A surgical burr motor is pushed into a sleeve from behind until its shoulder meets the sleeve's back face, and its M20 × 1 nose thread comes out at the front. Design what draws it tight there by hand, in wet gloves and without a tool. The sleeve is 31 mm across; a 1 mm chamfer leaves its front face 29 mm, with a 20.2 mm hole. One side is cut flat 13.5 mm from the axis, and the tool's stem is welded on there, up to 1 mm behind the front face. The nose thread runs from that face to 18 mm beyond it, and the nose tapers from 29 mm on. The part is washed and steam-sterilised with the tool. The surgeon's 60 N goes into the sleeve directly, but the bone's push back along the burr, up to the same 60 N, must be held here by the clamping pull. One per arm, 50 arms a year.

A hand nut 16 mm long covers nearly all of the thread and leaves 2 mm of it free in front. It is turned and threaded from 303 stainless bar, which cuts well and stands the steam, and its grip is milled afterwards.

Gloved fingers need something to push against. Four round-ended lobes, 8 mm wide, reach out to 40 mm across from a 25 mm body. A turn of 1 N m on them clamps with about 1 / (0.2 × 0.02) = 250 N, four times the bone's push. Fillets of 2.5 mm at their roots leave no sharp corner there to hold soil. Square edges on the lobes' end faces can cut a glove, so these are rounded by 0.4 mm, front and back.

Toward the sleeve the nut steps down to a 24 mm collar, 2 mm high. It presses on the sleeve's face in a ring between 20.2 and 24 mm, and keeps the lobes 2 mm clear of the sleeve, so a brush gets behind them. The hole goes right through, so there is no blind space inside. The nose thread ends at the sleeve's face, and a nut threaded up to that face has no travel to pull up: on a sleeve 0.1 mm short, it jams on the thread's end and the motor stays loose. So the collar is bored out to 20.2 mm, 2 mm deep; 14 mm of thread are left to hold.

The part in CadQuery (millimetres):

```python
"""Handpiece nut. Z runs along the handpiece toward the burr; the sleeve's front face lies at Z = 11."""

import math
import cadquery as cq

SLEEVE_FRONT = 11
PIECE_THREAD, PIECE_NUT, PIECE_LOBE_R = 20, 27, 20  # along the handpiece


def polar(r, angle, about=(0, 0)):
    return about[0] + r * math.cos(math.radians(angle)), about[1] + r * math.sin(math.radians(angle))


def lobed(plane, r, tip, wide, count, root):
    """A circle with round-ended lobes, filleted to it."""
    gap = r + root + 0.05
    side = wide / 2 + root
    along = math.sqrt(gap**2 - side**2)
    touch = math.degrees(math.atan2(side, along) + math.acos((r + root) / gap))  # where the run from the root meets the circle

    # one flank of the lobe on +x, from its round end down to the circle
    end = (tip - wide / 2, wide / 2)
    root_start = (along, wide / 2)
    root_middle = polar(root, 225 + touch / 2, (along, side))
    root_end = polar(root, 180 + touch, (along, side))
    foot = polar(r, touch)

    sketch = plane.moveTo(*polar(r, -touch))
    for k in range(count):
        angle = k * 360 / count

        def left(point):
            return polar(point[0], angle, polar(point[1], angle + 90))

        def right(point):
            return left((point[0], -point[1]))

        sketch = (
            sketch.lineTo(*right(root_end))
            .threePointArc(right(root_middle), right(root_start))
            .lineTo(*right(end))
            .threePointArc(polar(tip, angle), left(end))
            .lineTo(*left(root_start))
            .threePointArc(left(root_middle), left(root_end))
            .lineTo(*left(foot))
            .threePointArc(polar(r, angle + 180 / count), polar(r, angle + 360 / count - touch))
        )
    return sketch.close()


mouth = PIECE_THREAD / 2 + 0.1  # passes the end of the nose thread, so that the nut can pull up

body = (
    lobed(cq.Workplane("XY", origin=(0, 0, SLEEVE_FRONT + 2)), 12.5, PIECE_LOBE_R, 8, 4, 2.5)
    .extrude(PIECE_NUT - SLEEVE_FRONT - 2)
    .faces("<Z or >Z")  # the lobes' end faces
    .edges()
    .fillet(0.4)  # spares the gloves; the collar stands 0.5 inside the body
    .faces(">Z")
    .workplane(origin=(0, 0, PIECE_NUT))
    .hole(PIECE_THREAD)
)
collar = cq.Workplane("XY", origin=(0, 0, SLEEVE_FRONT)).circle(12).circle(mouth).extrude(2)

result = body.union(collar)
```
